Operators should see from any side whether a valve is switched on. An amber LED sits inside the valve's metal connector, and this part brings its light out.

Datum: the end face of a steel rim, 15 mm across. A metal tube of 12.46 mm rises from inside it, with four 2 mm windows centred 1.25 mm above the datum. At 2.5 mm the tube steps out to 13.4 mm; that shoulder is pressed down to its own stop during assembly and must not bear on this part. The part carries no load but may be touched and wiped. It works between 0 and 50 °C. There are two on each gripper, so 1,000 a year.

Amber polycarbonate lets the light through and takes knocks. Injection moulding gives it a clear surface without polishing.

The ring is 2.4 mm high in a 2.5 mm space, so the connector can reach its stop without squeezing it. The 12.6 mm bore slips over the tube with 0.07 mm all round. The 13.4 mm shoulder overlaps the ring by 0.4 mm and keeps it captive, so it needs neither glue nor clips.

Outside it measures 14.6 mm, 0.2 mm inside the steel rim all round, which shields its edge. The wall is 1 mm. Both outer edges are rounded by 0.6 mm, and the mould parts at mid-height between them.

The part in FreeCAD (millimetres):

```python
"""Light ring. z = 28.2 is the end face of the steel rim, and +z points away from the rim."""

import FreeCAD as App
import Part
from FreeCAD import Vector

YOKE_MOUTH = 12.4
RING_Z = (28.2, 30.7)
RING_D, RING_BORE, RING_ROUND, RING_PLAY = 14.6, YOKE_MOUTH + 0.2, 0.6, 0.1

height = RING_Z[1] - RING_PLAY - RING_Z[0]
base = Vector(0, 0, RING_Z[0])
ring = Part.makeCylinder(RING_D / 2, height, base).cut(Part.makeCylinder(RING_BORE / 2, height, base))
ring = ring.makeFillet(
    RING_ROUND,
    [e for e in ring.Edges if isinstance(e.Curve, Part.Circle) and e.Curve.Radius > RING_BORE / 2 + 0.1],
)

result = ring
Part.show(result)
```
